- Middle section of a motor drive's housing: covers the power board, carries the control board and operator panel, lets both boards breathe. No 12.5 mm ball may enter; flame-retardant.
- Datum: centre of the rear housing's front rim; y up, z forwards, mm.
- Rear housing: 188 × 316 outline, rebate 1.1 mm inside it and 1.7 deep; M3 threads at (±81, ±112), z 0.
- Wall screws: driven from the front at (±89, ±153), so outline and rebate are scooped at the corners, radius 20 about (±95, ±161).
- Power parts reach z 26. The installer screws cables to terminals at x ±61, y −96 to −116.
- Control board 124 × 116: back face z 42.5, M3 at (±57, 23) and (±57, −83).
- Panel pocket: rests at z 60, 2.9 mm tapping screws at (±32, 45.5) and (±32, 137.5).
- Front cover: meets at z 51, where a lip 1.3 mm inside its edge reaches 1.5 mm into this part; four 16 mm wide hooks at (±90.3, ±127.5) catch at z 33. M3 locking screw from below at x 66, z 56.5.
- Cable plate: needs a 114 mm wide opening in the lower wall, z 3 to 51.
- Yearly need: 20,000.

A 2.5 mm tray at z 33 clears the power parts by 7 mm and ties the top and side walls together. Below y −94 it is cut away 143 mm wide, so a screwdriver goes straight to the terminals.

Just above the tray's rear face the wall is 0.8 mm thicker than just below. The step is the ledge that the cover's hooks catch under, so no separate catches are needed. Openings in the tray let the hooks through, and their inner edges stop a hook after about 1.2 mm; it needs 0.8 mm to let go. A 12 × 3 mm slot in the side wall reaches each lower hook.

Each side has 24 vents, 2.5 mm wide, in a panel sunk 0.4 mm. Slides form them. The material is flame-retardant PC-ABS, injection moulded with 0.6° draft.

Screws to the rear housing sit at the bottom of hollow wells, so ordinary M3 × 8 screws do. The control board gets bosses with heat-set inserts; the panel pocket, which is rarely removed, gets cored posts for tapping screws.

CAD program (FreeCAD, mm):

```python
"""Middle shell."""

import FreeCAD as App
import Part
from FreeCAD import Vector
from math import radians, tan


def both(x, *ys):
    """Places left and right of the centre line."""
    return [(side * x, y) for y in ys for side in (-1, 1)]


WIDTH = 190
BODY_W = 188
BODY_H = 316
REAR_D, MIDDLE_D, COVER_D = 106, 51, 33
SCOOP_X, SCOOP_Y, SCOOP_R = 95, 161, 20
WALL = 2.5
RIM = 2.3
DRAFT = 0.6
LIP, LIP_H, PLAY = 1.3, 1.5, 0.2  # lap joints
BOSS_D = 8
INSERT_D = 4
INSERT_DEPTH = 7.5
PILOT = 2.4
M3_HOLE = 3.6
WELL_D, WELL_WALL, TOWER_TIP_D, TOWER_TIP_H = 7, 1.8, 6.5, 8
INLET_L = 24.5
BANK_PITCH = 28.5
SHELL_SCREWS = both(81, -112, 112)
VENT_W, VENT_PITCH, VENT_COUNT, VENT_Y, VENT_Z = 2.5, 5, 8, -8.5, 24.25
PANEL_L, PANEL_W, PANEL_DEPTH, PANEL_HOLES = 101, 44, 0.4, (92, 35)
HOOK_Y = 127.5
HOOK_W = 16
RELEASE_Z = 46.5
DECK_Z, UPPER_INSET, BAY_W, BAY_TOP = 33, 3.3, 143, -94
ENTRY_W = 114
ENTRY_Z = 3
CABLE_PITCH = 37
SIGNALS = both(CABLE_PITCH / 2, 35.5)
TIE_L, TIE_W, LEAD_TIE = 6, 2.5, (0, 68)  # slots for cable ties
LOCK_X, LOCK_Y, LOCK_Z, LUG_W, LUG_T, LUG_H = 66, 3.4 - BODY_H / 2, 5.5, 9, 4, 6  # the cover's screw, from below
CONTROL_W = 124
CONTROL_Y = -30
CONTROL_BOSS = 7
CONTROL_SCREWS = both(57, -53, 53)
COVER_Z, COVER_INSET = REAR_D + MIDDLE_D, MIDDLE_D * tan(radians(DRAFT))
PAD_D = 18
PAD_Y = 91.5
PAD_Z = COVER_Z + COVER_D - PAD_D
HOLDER_SCREWS = both(32, -46, 46)
HOLDER_WELL = 3.5
HOLDER_Z = PAD_Z - WALL - HOLDER_WELL - REAR_D

YZ = App.Placement(Vector(), App.Rotation(Vector(1, 1, 1), 120)).toMatrix()  # x to y, y to z, z to x


def rounds(places, d, start, end, draft=0):
    """Round bosses or holes, narrowing by the draft from start to end."""
    height = abs(end - start)
    axis = Vector(0, 0, 1 if end > start else -1)
    r = d / 2
    shapes = []
    for x, y in places:
        base = Vector(x, y, start)
        if draft:
            shapes.append(Part.makeCone(r, r - height * tan(radians(draft)), height, base, axis))
        else:
            shapes.append(Part.makeCylinder(r, height, base, axis))
    return Part.makeCompound(shapes)


def blocks(places, w, h, start, end, draft=0, r=0):
    """Rectangular pads or windows, narrowing by the draft from start to end."""
    inset = abs(end - start) * tan(radians(draft))
    (z1, x1, y1), (z2, x2, y2) = sorted([(start, w / 2, h / 2), (end, w / 2 - inset, h / 2 - inset)])
    block = Part.makeWedge(-x1, z1, -y1, -y2, -x2, x1, z2, y1, y2, x2)
    block = block.rotated(Vector(), Vector(1, 0, 0), 90)
    if r:
        middle = (start + end) / 2
        block = block.makeFillet(r, [e for e in block.Edges if abs(e.CenterOfMass.z - middle) < 1e-3])
    return Part.makeCompound([block.translated(Vector(x, y, 0)) for x, y in places])


def prism(inset, start, end, draft=DRAFT):
    """The case's section from one level to another, narrowing by the draft.

    Its scooped corners let a driver reach the wall screws.
    """
    body = blocks([(0, 0)], BODY_W - 2 * inset, BODY_H - 2 * inset, start, end, draft).Solids[0]
    return body.cut(rounds(both(SCOOP_X, -SCOOP_Y, SCOOP_Y), 2 * (SCOOP_R + inset), start, end, -draft))


def wells(body, places, mouth, end, hole, floor=WALL, d=WELL_D):
    """Hollow posts, open at one end, with a screw hole in the floor at the other."""
    bore = d + 2 * abs(end - mouth) * tan(radians(1))
    body = body.fuse(rounds(places, bore + 2 * WELL_WALL, mouth, end, 1))
    body = body.cut(rounds(places, bore, mouth, end + (floor if end < mouth else -floor), 1))
    return body.cut(rounds(places, hole, mouth, end))


def towers(body, places, mouth, tip):
    """Tall bosses for tapping screws, cored from behind."""
    shoulder = tip - TOWER_TIP_H
    body = wells(body, places, mouth, shoulder, PILOT / 2, WELL_WALL)
    body = body.fuse(rounds(places, TOWER_TIP_D, shoulder, tip, 1))
    return body.cut(rounds(places, PILOT, tip, 2 * shoulder - tip, DRAFT))


def insert_bosses(body, places, root, top):
    body = body.fuse(rounds(places, BOSS_D + 0.4, root, top, DRAFT))
    return body.cut(rounds(places, INSERT_D, top, top - INSERT_DEPTH))


deck = DECK_Z + WALL
shell = prism(0, 0, MIDDLE_D)
shell = shell.cut(blocks([(VENT_Y, VENT_Z)], PANEL_L, PANEL_W, -WIDTH, WIDTH, r=1).transformed(YZ))  # sunken panels
shell = shell.fuse(prism(PANEL_DEPTH, 0, MIDDLE_D))
shell = shell.fuse(prism(LIP, 0, -LIP_H)).removeSplitter()
shell = shell.cut(prism(RIM, -LIP_H, DECK_Z))
shell = shell.cut(prism(UPPER_INSET, MIDDLE_D, DECK_Z))  # leaves the ledge that the cover's hooks catch under
shell = shell.cut(prism(COVER_INSET + LIP - PLAY, MIDDLE_D, MIDDLE_D - LIP_H - PLAY))

vents = [
    (VENT_Y + i * BANK_PITCH, VENT_Z + (j - (VENT_COUNT - 1) / 2) * VENT_PITCH)
    for i in (-1, 0, 1)
    for j in range(VENT_COUNT)
]
panel_holes = [
    (VENT_Y + i * PANEL_HOLES[0] / 2, VENT_Z + j * PANEL_HOLES[1] / 2) for i in (-1, 1) for j in (-1, 1)
]
shell = shell.cut(blocks(vents, INLET_L, VENT_W, -WIDTH, WIDTH).transformed(YZ))
shell = shell.cut(rounds(panel_holes, 3.5, -WIDTH, WIDTH).transformed(YZ))
shell = shell.cut(blocks([(-HOOK_Y, RELEASE_Z)], 12, 3, -WIDTH, WIDTH).transformed(YZ))
shell = shell.cut(blocks([(0, -BODY_H / 2)], ENTRY_W, 12, MIDDLE_D, ENTRY_Z, DRAFT))  # takes the cable plate

# tray for the control board
tray = prism(2, DECK_Z, deck, 0)
tray = tray.cut(blocks([(0, BAY_TOP - BODY_H / 2)], BAY_W, BODY_H, DECK_Z, deck, r=4))
tray = tray.cut(blocks(both(BODY_W / 2, VENT_Y), BODY_W - CONTROL_W - 2, PANEL_L, DECK_Z, deck, r=4))
# the inner edge stops a hook that is pushed in
tray = tray.cut(blocks(both(BODY_W / 2, -HOOK_Y, HOOK_Y), 13, HOOK_W + 9, DECK_Z, deck))
# the signal cables are tied here
tray = tray.cut(blocks([(x, BAY_TOP + 4) for x, _ in SIGNALS], TIE_L, TIE_W, DECK_Z, deck))
# and the keypad's lead here
tray = tray.cut(blocks([(LEAD_TIE[0] + x, LEAD_TIE[1]) for x in (-3.5, 3.5)], TIE_W, TIE_L, DECK_Z, deck))
shell = shell.fuse(tray)

# lug for the cover's screw
shell = shell.fuse(
    blocks([(LOCK_X, LOCK_Y + LUG_T / 2)], LUG_W, LUG_T, MIDDLE_D + LOCK_Z + LUG_W / 2, MIDDLE_D - LUG_H, -DRAFT)
)
shell = shell.fuse(blocks([(LOCK_X, LOCK_Y)], LUG_W, 2, MIDDLE_D - LUG_H, MIDDLE_D - LIP_H - PLAY, DRAFT))
shell = shell.cut(
    Part.makeCylinder(INSERT_D / 2, LUG_T + 2, Vector(LOCK_X, LOCK_Y - 1, MIDDLE_D + LOCK_Z), Vector(0, 1, 0))
)

# ribs behind the panel pocket's lower screws and behind the control board
shell = shell.fuse(blocks([(0, PAD_Y + HOLDER_SCREWS[0][1])], BODY_W - 4, 1.5, deck, deck + 13, DRAFT))
shell = shell.fuse(blocks([(0, CONTROL_Y - 45)], 90, 1.5, deck, deck + CONTROL_BOSS, DRAFT))
shell = wells(shell, SHELL_SCREWS, deck, 0, M3_HOLE)
shell = insert_bosses(shell, [(x, y + CONTROL_Y) for x, y in CONTROL_SCREWS], deck, deck + CONTROL_BOSS)
shell = towers(shell, [(x, y + PAD_Y) for x, y in HOLDER_SCREWS], DECK_Z, HOLDER_Z)

result = shell.removeSplitter()
Part.show(result)
```
